Three of these hold down the battery lid of a firefighting drone, 240 a year in all. Each turns on an 8 mm pivot on the frame's side and catches an 8 mm stud on the lid, 46 mm straight above when shut; a foam seal may hold the stud up to 3 mm higher before closing. Expect 100 N of pull on each, gloved fingers, rain and foam agent, and no tools; below the pivot there are 52 mm of free frame.

The hook must first find a stud that stands too high, then draw it down. So it turns sideways over the stud: its slot follows an arc of 46 mm about the pivot, 8.2 mm wide, and the upper wall opens by 3 mm toward the mouth as a ramp. At the end of the turn the wall runs on the arc, so the pull can't turn the hook back.

The head is 26 mm across, which leaves 8.9 mm beside the stud. 100 N loads that part to about 56 MPa at the slot's edge in 2 mm sheet, reckoned as a curved beam since it bends so tightly round the stud; 304 yields at about 200 MPa. 304 stands the foam agent and needs no coating that the stud would scrape off.

A tail runs 38 mm down from the pivot, within the free height, and its end is bent out by 14 mm as a tab for a gloved thumb. The outline is laser-cut, and the tab is the only bend.

The model, in FreeCAD:

```python
"""Lid hook."""

import math
import FreeCAD as App
import Part
from FreeCAD import Vector

HOOK_L = 46
HOOK_T = 2
HOOK_HEAD = 13
HOOK_HUB = 9
HOOK_TAIL = 38
HOOK_TAB = 14
STUD_D = 8


def hook_plate(tail, t):
    plate = Part.makeBox(2 * HOOK_HUB, tail + HOOK_L, t, Vector(-HOOK_HUB, -tail, 0))
    plate = plate.fuse(Part.makeCylinder(HOOK_HEAD, t, Vector(0, HOOK_L, 0))).removeSplitter()
    neck = [e for e in plate.Edges if e.BoundBox.ZLength > t / 2 and 0 < e.CenterOfMass.y < HOOK_L - 1]
    plate = plate.makeFillet(10, neck)

    # stud slot, swung about the hub and open at the side of the head
    r = STUD_D / 2 + 0.1
    mid = Vector(math.cos(math.radians(75)), math.sin(math.radians(75)), 0)
    end = Vector(math.cos(math.radians(60)), math.sin(math.radians(60)), 0)
    inner, outer = Vector(0, HOOK_L - r, 0), Vector(0, HOOK_L + r, 0)
    slot = Part.Wire([
        Part.Arc(outer, Vector(-r, HOOK_L, 0), inner).toShape(),
        Part.Arc(inner, mid * (HOOK_L - r), end * (HOOK_L - r)).toShape(),
        Part.LineSegment(end * (HOOK_L - r), end * (HOOK_L + r)).toShape(),
        Part.Arc(end * (HOOK_L + r), mid * (HOOK_L + r), outer).toShape(),
    ])
    plate = plate.cut(Part.Face(slot).extrude(Vector(0, 0, t)))

    # ramp that draws the lid down
    ramp = Part.makePolygon([
        Vector(2, HOOK_L, 0),
        Vector(HOOK_HEAD + 2, HOOK_L, 0),
        Vector(HOOK_HEAD + 2, HOOK_L + STUD_D / 2 + 3, 0),
        Vector(2, HOOK_L + STUD_D / 2, 0),
        Vector(2, HOOK_L, 0),
    ])
    plate = plate.cut(Part.Face(ramp).extrude(Vector(0, 0, t)))

    # lips of the slot mouth
    lips = [e for e in plate.Edges if e.BoundBox.ZLength > t / 2 and e.CenterOfMass.x > HOOK_HUB + 2]
    plate = plate.makeFillet(0.8, lips)

    return plate.cut(Part.makeCylinder(STUD_D / 2 + 0.1, t))


t = HOOK_T
hook = hook_plate(HOOK_TAIL - 2 * t, t)

# thumb tab
def tab_point(y, z):
    return Vector(HOOK_HUB, y, z)


bend_y, bend_z = 2 * t - HOOK_TAIL, 2 * t
c = math.sqrt(0.5)
tab = Part.Wire([
    Part.Arc(tab_point(bend_y, 0), tab_point(bend_y - 2 * t * c, bend_z - 2 * t * c), tab_point(-HOOK_TAIL, bend_z)).toShape(),
    Part.LineSegment(tab_point(-HOOK_TAIL, bend_z), tab_point(-HOOK_TAIL, HOOK_TAB)).toShape(),
    Part.LineSegment(tab_point(-HOOK_TAIL, HOOK_TAB), tab_point(t - HOOK_TAIL, HOOK_TAB)).toShape(),
    Part.LineSegment(tab_point(t - HOOK_TAIL, HOOK_TAB), tab_point(t - HOOK_TAIL, bend_z)).toShape(),
    Part.Arc(tab_point(t - HOOK_TAIL, bend_z), tab_point(bend_y - t * c, bend_z - t * c), tab_point(bend_y, t)).toShape(),
    Part.LineSegment(tab_point(bend_y, t), tab_point(bend_y, 0)).toShape(),
])
hook = hook.fuse(Part.Face(tab).extrude(Vector(-2 * HOOK_HUB, 0, 0)))

result = hook
Part.show(result)
```
